One side of the fork that holds a marking robot's caster wheel; each fork has two, either side of the wheel. Datum: the swivel axis at the top of the fork's crown, 212 mm above ground.

- The crown is a steel plate 6 mm thick and 68 mm wide, and runs from 30 mm behind the axis to 26 mm ahead of it. The part is welded to its side edge.
- The wheel turns on an M8 bolt, 40 mm behind the axis and 112 mm below the datum.
- The wheel is 200 mm in diameter and 48 mm wide, and runs between the two parts.
- Load: 200 N sideways at the ground, shared by both.
- Grass, water and paint. 800 a year.

A flat plate is enough, because the crown's width already sets the space for the wheel. I cut it by laser from 4 mm S355, which welds well to the crown and is zinc plated with it afterwards. Both sides of the fork use the same piece.

Each leg takes 100 N sideways at the bolt, 106 mm below the crown's underside. As a plain cantilever that is 10.6 N m on a section 56 x 4 mm, or 71 MPa, well under the steel's 355. The wheel's tipping adds 20 N m / 72 mm = 278 N along each leg, about 1 MPa.

The bending falls off toward the bolt, so the leg tapers from the crown's full 56 mm to 28 mm at its foot, and leans back to reach the bolt. The hole is 8.4 mm with 10.8 mm of plate below it. The top edge stops 2 mm below the crown's upper face, which leaves a ledge for the upper weld. That is a 2 mm fillet with a 1.4 mm throat, and alone it would not hold: 10.6 N m bending it open over 56 mm gives about 580 MPa. So each leg also gets a 3 mm fillet along the full 56 mm under the crown, on the wheel's side. The two welds then pull against each other at least 5 mm apart: 10.6 N m / 5 mm = 2.1 kN, or 27 MPa in the upper throat.

The part in CadQuery (millimetres):

```python
"""Fork leg, drawn flat: x runs forward from the swivel axis, y up from the top of the crown, z through the thickness."""

import cadquery as cq

TRAIL = 40
CASTER_R = 100
FORK_T = 4
FORK_X = (-30, 26)
FORK_TOP = 212
CLEAR = {3: 3.4, 4: 4.5, 5: 5.5, 6: 6.6, 8: 8.4}

(rear, front), drop = FORK_X, FORK_TOP - CASTER_R

result = (
    cq.Workplane("XY")
    .polyline([(rear, -2), (front, -2), (front, -26), (11 - TRAIL, -drop - 15), (-17 - TRAIL, -drop - 15), (rear, -26)])
    .close()
    .extrude(FORK_T)
    .edges(cq.selectors.BoxSelector((rear - 1, -27, 0), (front + 1, -25, FORK_T))).fillet(10)
    .edges("|Z and <Y").fillet(12)
    .faces(">Z").workplane(origin=(-TRAIL, -drop, 0))
    .hole(CLEAR[8])
)
```
